A robot's forearm holds a long hollow shaft made of two identical tubes, joined end to end in a sleeve. Each tube's outer end carries a gear. 2,400 tubes a year.

From a tube's gear end:
- Front gear: hexagon socket 24 across flats up to 20, then a 27.95 bore to 50. It must sit tight.
- Rear gear: the same socket up to 17, then a 28 bore to 40. The tube must slide in it.
- Sleeve: bore 28, mouth at 439.5, stop at 473.5. Tight.
- On the rear tube a lip seal for 30 runs at 138 to 145, and the tube is drawn out through it in service.
- A 15 mm shaft turns inside at another speed.
- 19 N m peak, reversing; up to 2,900 rpm on 900 mm between the gears' bearings. The sleeve and the inner shaft load it at mid-span.

Whirl sets the section here, since torque hardly loads it. The seal allows 30 mm outside, and an 18 mm bore leaves 1.5 mm round the inner shaft. Bare, such a tube on 900 mm whirls at about 5,200 rpm. With sleeve and inner shaft I estimate 4,000, still to be tested, against 2,900 in use.

One shape must serve both ends. The hexagon, 23.94 across flats and 20 long, slides in either gear. The seat behind it is 27.98: free in the rear gear's 28 bore and 0.03 tight in the front gear's. The sleeve end is 28.03, and its shoulder stays 1 mm off the sleeve's mouth, so the tube stops on the sleeve's inner stop.

It starts as drawn 42CrMo4 tube. The ends are turned and the hexagon milled. The seal track is induction hardened to 55 HRC, since the lip rubs on it at up to 4.5 m/s; then the seats and the track, at 29.9 mm, are ground. Torsion at the hexagon is about 10 MPa.

The tube goes back in through the seal, and a blunt step at 52, 0.96 mm high, could cut the lip. So a polished 20 degree lead-in, 2.7 mm long, rises there from 27.98 to the track. Sharp edges at 0 and 20 could nick the lip too. The first has a 0.5 mm radius, the second 0.3, as the hexagon's corners leave only 0.32 mm of face there.

CAD program (CadQuery, mm):

```python
"""Tube shaft."""

import math
import cadquery as cq

FOREARM_LENGTH = 1225
G6 = 0.02  # a sliding journal is so much under size
SLIP = 0.06  # play of the hexagon in its sockets, taken off across its flats

ROLL_FACE = 217
GEAR_MODULE, PINION_TEETH, WHEEL_TEETH = 2, 17, 97
APEX = -GEAR_MODULE * (PINION_TEETH + WHEEL_TEETH) / 2  # apex of the front gear's bevel teeth, from the wrist's centre
TUBE_D = 30
TUBE_BORE = 18
TUBE_SEAT = 28
TUBE_FLATS = 24
NEEDLES_WIDTH = 16  # HK1516

EDGE = 0.5  # chamfer on each projecting edge that is turned

BEND_PLANE = 69
HEX_LENGTH = 20
DRIVING_HEX_END = 92
FAR_APEX = FOREARM_LENGTH + APEX  # the same apex, from the elbow's axis
TUBE_ENDS = (BEND_PLANE + 3, FAR_APEX - DRIVING_HEX_END + HEX_LENGTH)
TUBE_MIDDLE, TUBE_SPIGOT, TUBE_PRESS, SLEEVE_WEB = sum(TUBE_ENDS) / 2, 35, 0.03, NEEDLES_WIDTH / 2 + 2
TUBE_SHOULDER = TUBE_MIDDLE - SLEEVE_WEB - TUBE_SPIGOT - TUBE_ENDS[0]
TUBE_LENGTH = TUBE_SHOULDER + TUBE_SPIGOT
SEAL_TRACK = (TUBE_D - 0.1, 52, ROLL_FACE + 12 - TUBE_ENDS[0])
SEAL_LEAD = 2.7  # length of the polished lead-in, at 20 degrees, that spreads the seal's lip
HEX_ROUNDS = (0.5, 0.3)  # radius of the edges at the hexagon's end and behind it, where its corners leave 0.32 of the face

seat_r = (TUBE_SEAT - G6) / 2
spigot_r = (TUBE_SEAT + TUBE_PRESS) / 2
track, start, end = SEAL_TRACK

# turned body, from the face behind the hexagon to the end of the spigot
body = (
    cq.Workplane("XZ")
    .polyline([
        (0, HEX_LENGTH),
        (seat_r, HEX_LENGTH),
        (seat_r, start),
        (track / 2, start + SEAL_LEAD),  # track and lead-in
        (track / 2, end),
        (TUBE_D / 2, end),
        (TUBE_D / 2, TUBE_SHOULDER - EDGE),
        (TUBE_D / 2 - EDGE, TUBE_SHOULDER),
        (spigot_r, TUBE_SHOULDER),
        (spigot_r, TUBE_LENGTH - EDGE),
        (spigot_r - EDGE, TUBE_LENGTH),
        (0, TUBE_LENGTH),
    ])
    .close()
    .revolve(360, (0, 0, 0), (0, 1, 0))
    .edges("<Z")
    .fillet(HEX_ROUNDS[1])
)

hexagon = (
    cq.Workplane("XY")
    .polygon(6, (TUBE_FLATS - SLIP) / math.cos(math.pi / 6))
    .extrude(HEX_LENGTH)
    .edges("|Z")
    .fillet(1)
    .edges("<Z")
    .fillet(HEX_ROUNDS[0])
)

bore = cq.Workplane("XY").circle(TUBE_BORE / 2).extrude(TUBE_LENGTH)

result = body.union(hexagon).cut(bore)
```
